- Carries a drone's two batteries, and the liquid tank hanging beneath.
- Datum: centre of the tank's top, z up, y aft.
- Rails: inner faces at x = ±153.5, M4 screws at y = ±70, z = 58.
- Tank: four M6 threads at (±134, -72) and (±134, 92), each up to 1 mm off its place.
- Packs: 76 x 190 x 65 mm, side by side, centred at y = 10, on 2 mm pads. They leave aft, and can rise 12 mm.
- Two 20 mm straps go round packs and floor at y = -35 and 55, under the floor in 6 mm deep grooves of the tank's top; fingers must reach them.
- Two flanged sockets, 36 x 20 mm, face aft outboard of the packs, with M3 screws 48 mm apart.
- A fuse and a sensor go on the sides, each on M3 screws 30 mm apart.
- At 3 g: 350 N from the tank, 115 N from the packs.
- 200 a year, outdoors.

A folded sheet joins floor and rails without welds. I use 2 mm 5052-H32, which takes a 2 mm inside radius, laser-cut and bent four times.

The side walls are 68 mm high and end 10 mm above the rail screws. The tank's screws sit 17.5 mm from them, so its load hardly bends the floor. Their holes are 8 mm, for use with large washers, which absorbs the 1 mm scatter.

Front and rear lips stiffen the floor and keep the packs in. At 14 mm high they ask for a 10 mm lift. The rear lip rises to 40 mm in two tabs for the sockets, outside the packs' way. The lips stand 6 mm beyond the walls, so the bends don't meet at the corners.

Four 50 x 128 mm windows let fingers reach the straps and save about 135 g. Hands work here, so cut edges are broken by 0.3 mm before anodising.

CAD program (build123d, mm):

```python
"""Battery tray."""

from math import cos, radians
from build123d import *
from build123d.topology import topo_explore_connected_faces

CLEAR = {3: 3.4, 4: 4.5, 5: 5.5, 6: 6.6}
NODE_R = 245
BRACE_D = 18
POST_ALONG = 165
POST_X = NODE_R - POST_ALONG * cos(radians(60))
RAIL_Z, RAIL_BOLTS = -132, (-70, 70)
TANK_TOP = -190
TANK_SCREWS = [(x, y) for x in (-134, 134) for y in (-72, 92)]  # close to the tank's and the tray's walls
TANK_HOLE = 8
TRAY_T, TRAY_BEND_R, TRAY_CORNER, TRAY_FRONT, TRAY_REAR, TRAY_TOP = 2, 2, 8, -88, 108, RAIL_Z + 10
LIP_L, LIP_H, LIP_OUT, LIP_CORNER = 288, 14, 6, 4  # lips stiffen the floor and keep the packs in
TRAY_EDGE = 0.3  # hands reach in for the packs, so every cut edge is broken
TRAY_X, TRAY_Z = POST_X - BRACE_D / 2, TANK_TOP
PACK, PACK_X, PACK_Y = (76, 190, 65), 38.5, 10  # six-cell 16 Ah packs
BELT_W = 20
BELT_YS = (-35, 55)
TRAY_WINDOWS = [(x, PACK_Y, 50, 128) for x in (-116, -36, 36, 116)]  # x, y, width, length; fingers reach the straps through them
WALL_WINDOWS, WINDOW_CORNER = [(-63, 28, 28, 32), (64, 28, 64, 32)], 10  # y, height, length, depth
POWER_Z = -166  # height of sockets, fuse and sensor; like RAIL_Z and TANK_TOP it counts from the plane of the drone's arms, 190 mm over the tank's top
MAIN_PLUG = (36, 72, 20)
MAIN_PLUG_X = 114
MAIN_PLUG_SCREWS = (-24, 24)
TAB_W, TAB_H, PLUG_PLAY = 60, 40, 1  # the rear lip rises in two tabs that carry them
HOLDER_Y = -10
HOLDER_SCREWS = (-15, 15)
BELT_X = PACK_X + PACK[0] / 2


def tray_floor_cuts():
    with BuildSketch() as cuts:
        for x, y, width, length in TRAY_WINDOWS:
            with Locations((x, y)):
                RectangleRounded(width, length, WINDOW_CORNER)
        with Locations(*[(side * (BELT_X + 1), y) for side in (-1, 1) for y in BELT_YS]):
            SlotCenterToCenter(BELT_W, 5, rotation=90)
        with Locations(*TANK_SCREWS):
            Circle(TANK_HOLE / 2)
    return cuts.sketch


def tray_wall_cuts():
    """Seen from the side: y, and the height over the tray's underside."""
    with BuildSketch() as cuts:
        for y, z, length, depth in WALL_WINDOWS:
            with Locations((y, z)):
                RectangleRounded(length, depth, WINDOW_CORNER)
        with Locations(*[(y, RAIL_Z - TRAY_Z) for y in RAIL_BOLTS]):
            Circle(CLEAR[4] / 2)
        with Locations(*[(HOLDER_Y + y, POWER_Z - TRAY_Z) for y in HOLDER_SCREWS]):
            Circle(CLEAR[3] / 2)
    return cuts.sketch


def lip_face(tabs):
    """A lip seen from outside: x, and the height over the tray's underside."""
    with BuildSketch() as lip:
        Rectangle(LIP_L, LIP_H, align=(Align.CENTER, Align.MIN))
        for x in tabs:
            with Locations((x, 0)):
                Rectangle(TAB_W, TAB_H, align=(Align.CENTER, Align.MIN))
        fillet(lip.vertices().filter_by(lambda v: v.Y > 0), LIP_CORNER)
        for x in tabs:
            with Locations((x, POWER_Z - TRAY_Z)):
                RectangleRounded(MAIN_PLUG[0] + PLUG_PLAY, MAIN_PLUG[2] + PLUG_PLAY, LIP_CORNER, mode=Mode.SUBTRACT)
                with Locations(*[(screw, 0) for screw in MAIN_PLUG_SCREWS]):
                    Circle(CLEAR[3] / 2, mode=Mode.SUBTRACT)
    return lip.sketch


PLUG_XS = (MAIN_PLUG_X, -MAIN_PLUG_X)


def tray_lips():
    span = TRAY_REAR - TRAY_FRONT + 2 * LIP_OUT
    with BuildPart() as faces:
        extrude(Plane.XZ * lip_face(()), span)
        extrude(Plane.XZ * lip_face(PLUG_XS), -span)
    with BuildPart() as lips:
        with BuildSketch(Plane.YZ), Locations(((TRAY_FRONT + TRAY_REAR) / 2, TAB_H)):
            RectangleRounded(span, 2 * TAB_H, TRAY_BEND_R + TRAY_T)
            RectangleRounded(span - 2 * TRAY_T, 2 * (TAB_H - TRAY_T), TRAY_BEND_R, mode=Mode.SUBTRACT)
        extrude(amount=LIP_L / 2, both=True)
        add(faces.part, mode=Mode.INTERSECT)
    return lips.part


def is_cut_edge(edge):
    """A square outside edge of a sheet piece."""
    normals = [Face(face).normal_at(edge @ 0.5) for face in topo_explore_connected_faces(edge)]
    return normals[0].get_angle(normals[-1]) > 45 and not edge.is_interior


high = TRAY_TOP - TRAY_Z
with BuildPart() as tray:
    with BuildSketch(Plane.XZ.offset(-TRAY_REAR)):
        with Locations((0, high)):
            RectangleRounded(2 * TRAY_X, 2 * high, TRAY_BEND_R + TRAY_T)
            RectangleRounded(2 * (TRAY_X - TRAY_T), 2 * (high - TRAY_T), TRAY_BEND_R, mode=Mode.SUBTRACT)
    extrude(amount=TRAY_REAR - TRAY_FRONT)
    split(bisect_by=Plane.XY.offset(high), keep=Keep.BOTTOM)
    fillet(tray.edges().filter_by(Axis.X).group_by(Axis.Z)[-1], TRAY_CORNER)
    add(tray_lips())
    extrude(tray_floor_cuts(), TRAY_T, mode=Mode.SUBTRACT)
    for x in (-TRAY_X, TRAY_X - TRAY_T):
        extrude(Plane.YZ.offset(x) * tray_wall_cuts(), TRAY_T, mode=Mode.SUBTRACT)
    chamfer(tray.edges().filter_by(is_cut_edge), TRAY_EDGE)

result = tray.part
```
